The arms of a spraying drone are rooted in 40 mm tubes that lie between two frame plates. Each tube is laid in from the side during assembly, so its seat is split at the tube's axis. Design the piece that fills one side of the split; the same piece must serve above and below.

- Datum: the tube's axis. The plate's inner face is 30 mm from it.
- M4 bolts run through both plates at ±10 mm along the tube and ±25 mm across it; they must pull the seat tight on the tube.
- Bare tube runs from 24 mm inboard of the bolts' centre to 26 mm outboard.
- Worst load: 235 N of thrust, 578 mm beyond the hinge, levers the tube against the seat 38 mm behind the hinge, upward or downward.
- Wet with farm chemicals, hosed down.
- 2,400 pieces a year.

Levering gives 235 x 578 / 38 = 3.6 kN on one piece. Over a saddle 36 mm long and 40 mm across that is only 2.5 MPa, and each of the four bolts takes 0.9 kN. Aluminium 6061-T6 carries this easily, and it can be sawn from flat bar and milled, with no tooling to pay for.

The block is 36 mm long, which leaves it clear of both ends of the bare tube, and 60 mm wide, to surround the bolts. It stops 0.5 mm short of the tube's axis. Two pieces therefore leave a 1 mm gap, and the bolts close on the tube before the blocks can meet.

A pocket 28 x 38 mm and 6 mm deep in the plate side takes out weight. It leaves 4 mm over the crown of the saddle and a full rim around the bolts, where the plate bears. The piece is symmetrical, so it fits above or below. It is tumbled and anodised.

The part in CadQuery (millimetres):

```python
"""Tube clamp. Half of a clamp; the bolts through both decks draw the halves onto the stub."""

import cadquery as cq

CLEAR = {3: 3.4, 4: 4.5, 5: 5.5, 6: 6.6, 8: 8.5}
DECK_GAP = 60
TUBE_D = 40
CLAMP_L = 36
CLAMP_W = 60
CLAMP_GAP = 1
CLAMP_BOLT = (10, 25)


def square(x, y):
    return [(x, y), (-x, y), (-x, -y), (x, -y)]


tube = cq.Workplane("YZ").circle(TUBE_D / 2).extrude(CLAMP_L / 2, both=True)
pocket = cq.Sketch().rect(CLAMP_L - 8, 2 * CLAMP_BOLT[1] - 12).vertices().fillet(5)

part = (
    cq.Workplane("XY", origin=(0, 0, CLAMP_GAP / 2))
    .box(CLAMP_L, CLAMP_W, (DECK_GAP - CLAMP_GAP) / 2, centered=(True, True, False))
    .cut(tube)
    .copyWorkplane(cq.Workplane("XY", origin=(0, 0, DECK_GAP / 2)))
    .placeSketch(pocket)
    .cutBlind(-6)
    .copyWorkplane(cq.Workplane("XY", origin=(0, 0, DECK_GAP / 2)))
    .pushPoints(square(*CLAMP_BOLT))
    .hole(CLEAR[4], DECK_GAP / 2)
)

result = part
```
